The battery of a mobile robot lies low at the back, on a thick steel ballast plate. This part locates it there.

Datum: top face of the ballast; x from the centreline, y rearward from the drive axle.
- Battery: 180 wide, 150 deep, 105 mm high, 4.8 kg, centred at y = 131, edges rounded by 4 mm.
- Ballast: begins at y = 112; tapped M5 at x = ±108, y = 124 and 166.
- A hold-down lid straddles the pack; its feet reach x = ±117 and share those four screws, and its top stands at z = 112.
- A deck lies overhead, its underside at z = 119.
- For service the four screws come out and the pack leaves toward the rear, under the deck.
- The robot brakes at up to 2 m/s² and may be bumped.
- Dry, indoors; 200 a year.

The pack must stay put when the robot brakes, yet come out backward under a low deck. A laser-cut sheet with a lip bent up at front and back does both. At 2 mm, steel DC01 is stiff enough, because the pack's centre lies over the ballast and only the front 58 mm of the tray overhangs; paint protects it.

The lid's top is only 7 mm under the deck, too close to lift the lid over the rear lip, which stands 11 mm above the tray's floor. So the tray's underside is flat: once the four screws are out, tray, pack and lid slide out together along the ballast. The front lip is 35 mm high overall.

The lips are 151 mm apart inside, 0.5 mm clear of the pack at each end. Their 2.5 mm inside bend radius stays within the pack's rounded edges. Sideways the lid holds the pack, so the sides are flat, 234 mm across, and lie under the lid's feet with four 5.5 mm holes.

The part in build123d (millimetres):

```python
"""Battery tray."""

from build123d import *

CLEAR = {3: 3.4, 4: 4.5, 5: 5.5, 6: 6.6, 8: 9}  # ISO 273 medium clearance holes
SHEET, SHEET_R = 2, 2.5  # thickness and inside radius of the small brackets
BATTERY = (180, 150, 105)
BATTERY_Y = 131
BATTERY_TRAY_W = 234
BATTERY_SCREWS = [(x, y) for x in (-108, 108) for y in (124, 166)]


def holes(*patterns):
    """A sketch of round holes, from pairs of diameter and places."""
    with BuildSketch() as sketch:
        for d, places in patterns:
            with Locations(*places):
                Circle(d / 2)
    return sketch.sketch


def bent(points, thickness=SHEET, radius=SHEET_R):
    """The section of a bent sheet: one face runs through the points, and the metal lies to its left."""
    points = [Vector(p) for p in points]
    ways = [(b - a).normalized() for a, b in zip(points, points[1:])]
    lefts = [Vector(), *[Vector(-way.Y, way.X) * thickness for way in ways], Vector()]
    others = [p + before + after for p, before, after in zip(points, lefts, lefts[1:])]
    with BuildSketch() as profile:
        Polygon(*points, *reversed(others), align=None)
        for k in range(1, len(ways)):
            inside, outside = (others[k], points[k]) if ways[k - 1].cross(ways[k]).Z > 0 else (points[k], others[k])
            fillet(profile.vertices().sort_by_distance(inside)[0], radius)
            fillet(profile.vertices().sort_by_distance(outside)[0], radius + thickness)
    return profile.sketch


front, back = (BATTERY_Y + way * (BATTERY[1] / 2 + SHEET + 0.5) for way in (-1, 1))
with BuildPart() as tray:
    with BuildSketch(Plane.YZ):
        add(bent([(front, 35), (front, 0), (back, 0), (back, 13)]))
    extrude(amount=BATTERY_TRAY_W / 2, both=True)
    extrude(holes((CLEAR[5], BATTERY_SCREWS)), amount=SHEET, mode=Mode.SUBTRACT)

result = tray.part
```
